- Closes a servo motor's encoder end to IP55 and carries the encoder lead's outlet. Datum: frame's rear face, z rearward.
- Frame: 38 mm square outline, two opposite corners cut. Gasket 0.8 mm, to be squeezed to 0.6. A bracket plate, 1.4 mm inside the outline, stands up to z 3.
- Two posts, 16.5 mm out at 60° and 240° from the cable side, end at z 10.5; M2.5 x 25 sealing screws must enter them 4.5 mm.
- Inside: 33.8 mm board up to z 23.8, with a notch of 3.4 mm radius round each post's axis; wires to z 29.
- Outlet cap: joint 22 mm from the axis, 15 mm wide, z 13.9 to 32.1. Two hooks enter its front wall, 3.3 to 5.7 mm off centre, down to 2.5 mm below the joint; two 2.2 mm screws at z 29.6, 4.2 mm off centre, reach 5.7 mm deep. The 6 mm lead leaves forward at 25°. Its 6 x 2.7 mm plug must pass inward.
- Room to z 43. 50,000 a year.

The gasket needs an even, known squeeze, so the screws must not set it. Two tubes inside the cover stand on the bracket's posts and stop it with exactly 0.6 mm left for the rubber.

- Flame-retardant PBT with 30 % glass, moulded: 1.3 mm walls, 1.6 mm end, 0.8° draft. The end lies at z 33, clear of the wires.
- The rim slips over the bracket plate with 0.1 mm a side, which centres it.
- The screw heads sit at z 31 in notches open to the side. With 25 mm screws that gives the 4.5 mm of thread.
- The outlet's tray is moulded on, so there is no joint to seal between the two. Slides form the tray and the two hook openings in its front wall.
- The tray's floor has a 10 x 8.2 mm window for the plug.
- Pads inside the end wall give the cap screws their depth.

The part in FreeCAD (millimetres):

```python
"""Rear cover. Here z runs rearward from the motor's mounting face, so the frame's rear face lies at z 61.5; +x points to the cable side."""

import FreeCAD as App
import Part
from FreeCAD import Vector
from math import cos, radians, sin, tan

BODY, LOBE_R, BLEND_R = 38, 3, 12
SEAM_Z = 61.5
END_Z = 94.5
DRAFT = 1.5
PIN_DRAFT = 0.5
CLEAR = {2: 2.4, 2.5: 2.9, 3: 3.4}
COVER_WALL, COVER_END, COVER_DRAFT, COVER_R = 1.3, 1.6, 0.8, 2.2
GASKET_GAP = 0.6
COVER_Z = SEAM_Z + GASKET_GAP
POST_R, POST_ANGLE, NOTCH_Z, NOTCH_W, NOTCH_SLOPE, NOTCH_BLEND = 16.5, 60, 92.5, 6.2, 30, (0.8, 0.5)
POST_D = 5.2
POST_Z = 72
TUBE_WEB = 2.4
EAR_D = 4.6
TAPPING_PILOT = 1.75


class Outlet:
    """A cable outlet: a tray on the body and a cap that hooks into its front wall and takes two screws at the rear."""

    def __init__(self, front, hood_end, rear, width, floor, split, cable_x, cable_d, slant, screw_seat, hook_y):
        self.front = front
        self.hood_end = hood_end
        self.rear = rear
        self.width = width
        self.floor = floor
        self.split = split
        self.cable_x = cable_x
        self.cable_d = cable_d
        self.slant = slant
        self.screw_seat = screw_seat
        self.hook_y = hook_y

    @property
    def screw_z(self):
        return (self.hood_end + self.rear) / 2

    def lead_at(self, depth):
        """The lead's centre, so far behind the front face."""
        return Vector(self.cable_x - depth * tan(radians(self.slant)), 0, self.front + depth)


SIGNAL = Outlet(front=75.4, hood_end=88.6, rear=93.6, width=15, floor=18.8, split=22, cable_x=24.6, cable_d=6, slant=25, screw_seat=23.3, hook_y=3.3)
OUTLET_WALL = 1.3
OUTLET_R = 2
CAP_SCREW_Y = 4.2
CAP_SCREW_L = 7
CABLE_PLAY = 0.6
HOOK_W = 1.5
HOOK_TOE = (1.2, 0.9)
HOOK_DROP = 1.3
HOOK_PLAY = 0.15
SIGNAL_WINDOW = (84.1, 8.2, 10)


def polar(radius, angle):
    return radius * cos(radians(angle)), radius * sin(radians(angle))


def level(z, wire):
    return wire.translated(Vector(0, 0, z))


def side(x, wire):
    """Puts a wire on a plane that faces the outlets' way; its own x is the motor's y, and its own y the motor's z."""
    placement = App.Placement(Vector(x, 0, 0), App.Rotation(Vector(1, 1, 1), 120))
    return wire.transformed(placement.toMatrix())


def body_corners(inset=0):
    """Corners of the body's section, each with its radius."""
    half = BODY / 2 - inset
    cut, lobe, blend = half * tan(radians(22.5)), LOBE_R - inset, BLEND_R - inset
    return [(half, half, lobe), (-cut, half, blend), (-half, cut, blend), (-half, -half, lobe), (cut, -half, blend), (half, -cut, blend)]


def rounded(corners):
    """A closed wire from (x, y, radius) corners."""
    points = [Vector(x, y, 0) for x, y, radius in corners]
    bends = []
    for i, point in enumerate(points):
        radius = corners[i][2]
        back = (points[i - 1] - point).normalize()
        ahead = (points[(i + 1) % len(points)] - point).normalize()
        middle = (back + ahead).normalize()
        half = back.getAngle(ahead) / 2
        reach = radius / tan(half)
        bends.append((point + back * reach, point + middle * (radius / sin(half) - radius), point + ahead * reach))
    edges = []
    for i, (start, middle, end) in enumerate(bends):
        edges.append(Part.LineSegment(bends[i - 1][2], start).toShape())
        if corners[i][2]:
            edges.append(Part.Arc(start, middle, end).toShape())
    return Part.Wire(edges)


def rectangle(x, y, length, width, radius=0):
    """A rectangle about (x, y), with rounded corners if it has a radius."""
    a, b = length / 2, width / 2
    return rounded([(x + a, y + b, radius), (x - a, y + b, radius), (x - a, y - b, radius), (x + a, y - b, radius)])


def slot(start, end, radius):
    """A level slot round two centres."""
    along = (end - start).normalize() * radius
    across = Vector(-along.y, along.x, 0)
    return Part.Wire([
        Part.LineSegment(start - across, end - across).toShape(),
        Part.Arc(end - across, end + along, end + across).toShape(),
        Part.LineSegment(end + across, start + across).toShape(),
        Part.Arc(start + across, start - along, start - across).toShape(),
    ])


def loft(start, end):
    return Part.makeLoft([start, end], True, True)


def body_section(z, inset=0):
    return level(z, rounded(body_corners(inset)))


def cone(d, length, draft, base, way):
    """A boss or core pin that is d across at its base and narrows along its way."""
    return Part.makeCone(d / 2, d / 2 - length * tan(radians(draft)), length, base, way)


def both_sides(shape):
    """The shape and its copy half a turn about z."""
    return [shape, shape.rotated(Vector(0, 0, 0), Vector(0, 0, 1), 180)]


def fillet_level(shape, z, radius):
    """Rounds the edges that lie at height z."""
    return shape.makeFillet(radius, [e for e in shape.Edges if abs(e.CenterOfMass.z - z) < 0.001])


def cover_skin():
    lean = (END_Z - COVER_Z) * tan(radians(COVER_DRAFT))
    skin = loft(body_section(COVER_Z), body_section(END_Z, lean))
    return fillet_level(skin, END_Z, COVER_R)


def cover_room():
    top = END_Z - COVER_END
    lean = (top - COVER_Z) * tan(radians(COVER_DRAFT))
    room = loft(body_section(COVER_Z, COVER_WALL), body_section(top, COVER_WALL + lean))
    return fillet_level(room, top, COVER_R - COVER_WALL)


def notch_plan(z, width):
    """A U round a cover screw that opens to the side wall."""
    x, y = polar(POST_R, POST_ANGLE)
    return slot(Vector(x, y, z), Vector(x, y + 2 * POST_D, z), width / 2)


def cover_fittings():
    """Inside the cover: screw tubes tied to the wall, floors under the notches, pads behind the cap screws."""
    ceiling, (x, y) = END_Z - COVER_END + 0.5, polar(POST_R, POST_ANGLE)
    grown = 2 * (ceiling - POST_Z) * tan(radians(PIN_DRAFT + 0.1))
    tube = cone(POST_D + grown, ceiling - POST_Z, PIN_DRAFT + 0.1, Vector(x, y, ceiling), Vector(0, 0, -1))

    drop = ceiling - POST_Z - 0.5
    lean = drop * tan(radians(PIN_DRAFT + 0.1))
    web = loft(
        level(ceiling, rectangle(x, y + POST_D / 2, TUBE_WEB + grown, POST_D)),
        level(ceiling - drop, rectangle(x, y + POST_D / 2, TUBE_WEB + grown - 2 * lean, POST_D - 2 * lean)),
    )
    mouth = NOTCH_W + 2 * (END_Z - NOTCH_Z) * tan(radians(NOTCH_SLOPE))
    floor = loft(notch_plan(NOTCH_Z - COVER_END, NOTCH_W + COVER_WALL), notch_plan(ceiling, mouth + 2 * COVER_WALL))
    fittings = both_sides(tube.multiFuse([web, floor]).removeSplitter())

    drop = ceiling - SIGNAL.screw_z + EAR_D / 2
    lean = drop * tan(radians(DRAFT))
    pad_x = SIGNAL.screw_seat - CAP_SCREW_L + 0.7
    for pad_y in (-CAP_SCREW_Y, CAP_SCREW_Y):
        fittings.append(loft(
            level(ceiling, rectangle(pad_x, pad_y, EAR_D, EAR_D, 0.8)),
            level(ceiling - drop, rectangle(pad_x, pad_y, EAR_D - 2 * lean, EAR_D - 2 * lean, 0.8 - lean)),
        ))
    return fittings


def cover_notches():
    top = END_Z + 1
    notch = loft(notch_plan(NOTCH_Z, NOTCH_W), notch_plan(top, NOTCH_W + 2 * (top - NOTCH_Z) * tan(radians(NOTCH_SLOPE))))
    return both_sides(fillet_level(notch, NOTCH_Z, NOTCH_BLEND[0]))


def cover_screw_holes():
    grown = 2 * (NOTCH_Z - POST_Z) * tan(radians(PIN_DRAFT))
    x, y = polar(POST_R, POST_ANGLE)
    return both_sides(cone(CLEAR[2.5] - 0.1 + grown, NOTCH_Z - POST_Z, PIN_DRAFT, Vector(x, y, POST_Z), Vector(0, 0, 1)))


def signal_tray():
    """The encoder outlet's pedestal, moulded with the cover."""
    return tray_block(SIGNAL, SIGNAL.floor - 2, past=0.7)


def signal_hollow():
    """The pedestal's hollow, with the window that the lead's plug passes."""
    z, length, width = SIGNAL_WINDOW
    depth = 2.6
    lean = depth * tan(radians(DRAFT))
    window = loft(
        side(SIGNAL.floor, rectangle(0, z, width, length, 1)),
        side(SIGNAL.floor - depth, rectangle(0, z, width - 2 * lean, length - 2 * lean, 1 - lean)),
    )
    return tray_hollow(SIGNAL).fuse(window).removeSplitter()


def outlet_plan(outlet, x, rear, inset=0):
    return side(x, rectangle(0, (outlet.front + rear) / 2, outlet.width - 2 * inset, rear - outlet.front - 2 * inset, OUTLET_R - inset))


def tray_block(outlet, foot, past):
    """A tray's outside: it narrows from its foot to the split."""
    rise = outlet.split - foot
    rear = outlet.rear + past
    return loft(outlet_plan(outlet, foot, rear, -rise * tan(radians(DRAFT))), outlet_plan(outlet, outlet.split, rear))


def cable_way(outlet):
    """The opening in the front wall: round at the cable, straight from there to beyond the split."""
    lean = outlet.cable_d / 2 * (1 / cos(radians(outlet.slant)) - 1) + OUTLET_WALL / 2 * tan(radians(outlet.slant))
    x, z = outlet.lead_at(OUTLET_WALL / 2).x - lean, outlet.front - 1
    plan = slot(Vector(x, 0, z), Vector(x + outlet.cable_d, 0, z), (outlet.cable_d + CABLE_PLAY) / 2)
    return Part.Face(plan).extrude(Vector(0, 0, OUTLET_WALL + 1.3))


def hook_section(outlet, play=0):
    """One hook, seen from the front: a leg, and a toe that points outward and bears on its top."""
    near, far, toe = outlet.hook_y - play, outlet.hook_y + HOOK_W + play, outlet.split - HOOK_DROP
    foot, tip = toe - HOOK_TOE[0] - play, far + HOOK_TOE[1]
    return rounded([(outlet.split, near, 0), (outlet.split, far, 0), (toe, far, 0), (toe, tip, 0), (foot, tip, 0), (foot, near, 0)])


def hook_eyes(outlet, lead=1):
    """The two openings in a tray's front wall that the cap's hooks slide into."""
    section = Part.Face(level(outlet.front - lead, hook_section(outlet, HOOK_PLAY)))
    eye = section.extrude(Vector(0, 0, lead + OUTLET_WALL + 0.6))
    return [eye, eye.mirror(Vector(0, 0, 0), Vector(0, 1, 0))]


def tray_hollow(outlet):
    """A tray's inside, with the screw bosses and their pilot holes."""
    depth = outlet.split - outlet.floor
    lean = depth * tan(radians(DRAFT))
    hollow = loft(
        outlet_plan(outlet, outlet.split, outlet.rear, OUTLET_WALL),
        outlet_plan(outlet, outlet.floor, outlet.rear, OUTLET_WALL + lean),
    )
    bosses = []
    for way in (-1, 1):
        y, z = way * (CAP_SCREW_Y + EAR_D), outlet.screw_z + EAR_D / 2
        bosses.append(loft(
            side(outlet.floor, rectangle(y, z, 3 * EAR_D, 2 * EAR_D, EAR_D / 2)),
            side(outlet.split, rectangle(y, z, 3 * EAR_D - 2 * lean, 2 * EAR_D - 2 * lean, EAR_D / 2 - lean)),
        ))
    pilot_l = CAP_SCREW_L + 0.6 - (outlet.screw_seat - outlet.split)
    pilots = [
        cone(TAPPING_PILOT, pilot_l, PIN_DRAFT, Vector(outlet.split, y, outlet.screw_z), Vector(-1, 0, 0))
        for y in (-CAP_SCREW_Y, CAP_SCREW_Y)
    ]
    return hollow.cut(bosses).multiFuse([cable_way(outlet)] + pilots)


def shared_edges(shape, first, second):
    """The shape's edges where the surfaces of two others cross."""
    edges = []
    for edge in shape.Edges:
        middle = Part.Vertex(edge.valueAt((edge.FirstParameter + edge.LastParameter) / 2))
        if all(faces.distToShape(middle)[0] < 0.001 for faces in (first, second)):
            edges.append(edge)
    return edges


skin = cover_skin()
notches = cover_notches()
cover = skin.cut(notches)
rims = shared_edges(cover, Part.makeCompound(skin.Faces), Part.makeCompound([face for notch in notches for face in notch.Faces]))
cover = cover.makeFillet(NOTCH_BLEND[1], rims)
cover = cover.fuse(signal_tray()).removeSplitter()
cover = cover.cut(cover_room().cut(cover_fittings()))
cover = cover.cut(cover_screw_holes())
cover = cover.cut(signal_hollow())
cover = cover.cut(hook_eyes(SIGNAL))

result = cover.removeSplitter()
Part.show(result)
```
